The rear of a toy mouse is a hard domed case that needs a soft coat over its back and flanks. Datum in mm: the case's axis, y up, z forward from the seam with the head.

- Case: round, radius 25 at z 0, narrowing along an arc of radius 90 and then one of 30, to radius 12.1 at z −39.
- Below y −11 another, white cover takes over and is sewn to this one.
- The head is unscrewed at every charge, so the front edge must not be trapped at z 0.
- A drum 26 across turns behind the case from z −42.7. No pile may reach it.
- Four screws under the coat, at x ±14.6, z −8 and −21, must stay reachable for repair.
- The coat is bitten and clawed, and rolls on the floor.
- The toy may be 70 wide at most.
- 100,000 a year.

A cat bites into pile that feels like an animal, so the coat is brown plush. It lies 4.3 mm thick, which makes the rump about 60 mm wide of the 70 allowed.

The case curves two ways, and flat cloth would wrinkle on it. The plush is therefore stretched and set over a pad of the case's shape, then trimmed. The inside leaves 0.05 mm for glue.

The front edge stops 0.2 mm short of the seam, so the head turns without dragging it. The lower edge lies at y −11, where the white cover is sewn on. The rear is cut off at z −39, where the case ends its dome. That leaves 3.7 mm to the turning drum, which is too little for the full pile: plush that lies 4.3 mm thick can have longer hairs than that, and those rooted at the edge can be brushed back onto the drum. The plush therefore has hairs no longer than 6 mm, and once the coat is trimmed, its pile is shorn to 2 mm behind z −34, over the last 5 mm before the rear edge. The shorn hairs end at least 1.7 mm short of the drum, and the ones ahead of them, which have 8.7 mm to go, at least 2.7 mm short.

There are no openings over the screws, which would show and invite claws. The coat is one unbroken sheet, glued at its hems only, so that it can be peeled back.

The part in build123d (millimetres):

```python
"""Rump fur."""

import math
from functools import cache
from build123d import *

SHELL_R = 25
FUR = 4.3  # with the pile lying; its hairs are 6 long at most
SHORN, SHORN_L = 2, 5  # the pile is shorn to this at the rear edge, over this length along z, to keep it off the drum
GLUE, SEAM = 0.05, 0.2  # glue line under the plush; each cover's edge from the seam
BELLY_Y = -11
RUMP_ARCS = ((90, 15.5), (30, 50))  # radius of each arc of the rump, and the slope at which it ends
RUMP_FORM_END = 70  # slope to which the rump's forms run on past the shell
LOCKS = ((23, 900, 0.1), (31, -700, 0.12), (38, 1100, 0.12), (45, -1000, 0.12), (53, 300, 0.1))
FAR = 100


def sin(degrees):
    return math.sin(math.radians(degrees))


def cos(degrees):
    return math.cos(math.radians(degrees))


def slab(x=(-FAR, FAR), y=(-FAR, FAR), z=(-FAR, FAR)):
    """A block between limits."""
    return Solid.make_box(x[1] - x[0], y[1] - y[0], z[1] - z[0], Plane((x[0], y[0], z[0])))


def rump_at(slope, out=0):
    """Radius and z of the rump where it has that slope, out from the shell's outer face."""
    (first, turn), (second, _) = RUMP_ARCS
    if slope <= turn:
        return SHELL_R - first + (first + out) * cos(slope), -(first + out) * sin(slope)
    return SHELL_R - first + (first - second) * cos(turn) + (second + out) * cos(slope), -(first - second) * sin(turn) - (second + out) * sin(slope)


def rump(t, angle):
    """The surface of the rump, from the seam (0) to past the case's rear end (1)."""
    turn = RUMP_ARCS[0][1]
    r, z = rump_at(2 * t * turn if t < 0.5 else turn + (2 * t - 1) * (RUMP_FORM_END - turn))
    return Vector(r * cos(angle), -r * sin(angle), z)


MOUTH_OUTER_R, FUR_END_Z = rump_at(RUMP_ARCS[1][1])  # the coat ends here; the case stays bare behind it, to set the pile back from the drum


@cache
def form(point, out=0, locks=(), rows=16):
    """The solid that stands out from a surface, lofted through rings. The waves of the locks beat against each other, so that the pile lies in staggered tufts."""
    half, rings = 2 * max([count for count, _, _ in locks], default=10), []
    for i in range(rows + 1):
        t, ring = 0.97 * i / rows, []
        for j in range(2 * half):
            angle = 180 * j / half - 90
            p = point(t, angle)
            across, along = point(t, angle + 0.01) - p, point(t + 1e-4, angle) - p
            tuft = sum(high * sin(count * (angle + 40) + drift * t) for count, drift, high in locks) * (1 - (i / rows) ** 4) ** 2
            ring.append(p + across.cross(along).normalized() * (out + tuft))
        if i in (0, rows):
            ring = [Vector(p.X, p.Y, ring[0].Z if i else point(0, 0).Z) for p in ring]
        rings.append(Wire([Edge.make_spline(side, parameters=list(range(half + 1))) for side in (ring[:half + 1], ring[half:] + ring[:1])]))
    return Solid.make_loft(rings)


@cache
def rump_form(out=0):
    """The smooth rump, out from the shell's outer face."""
    turn, end = RUMP_ARCS[0][1], rump_at(RUMP_FORM_END, out)
    with BuildPart() as body:
        with BuildSketch(Plane.XZ):
            with BuildLine():
                ThreePointArc(rump_at(0, out), rump_at(turn / 2, out), rump_at(turn, out))
                ThreePointArc(rump_at(turn, out), rump_at(RUMP_FORM_END / 2, out), end)
                Polyline(end, (0, end[1]), (0, 0), rump_at(0, out))
            make_face()
        revolve(axis=Axis.Z)
    return body.part


with BuildPart() as shorn:  # what the shears take off at the rear edge
    add(slab(z=(-FAR, FUR_END_Z + SHORN_L)))
    add(rump_form(SHORN), mode=Mode.SUBTRACT)

with BuildPart() as fur:
    add(form(rump, FUR, LOCKS, 28))
    add(slab(y=(BELLY_Y, FAR), z=(FUR_END_Z, -SEAM)), mode=Mode.INTERSECT)
    add(shorn.part, mode=Mode.SUBTRACT)
    add(rump_form(GLUE), mode=Mode.SUBTRACT)

result = fur.part
```
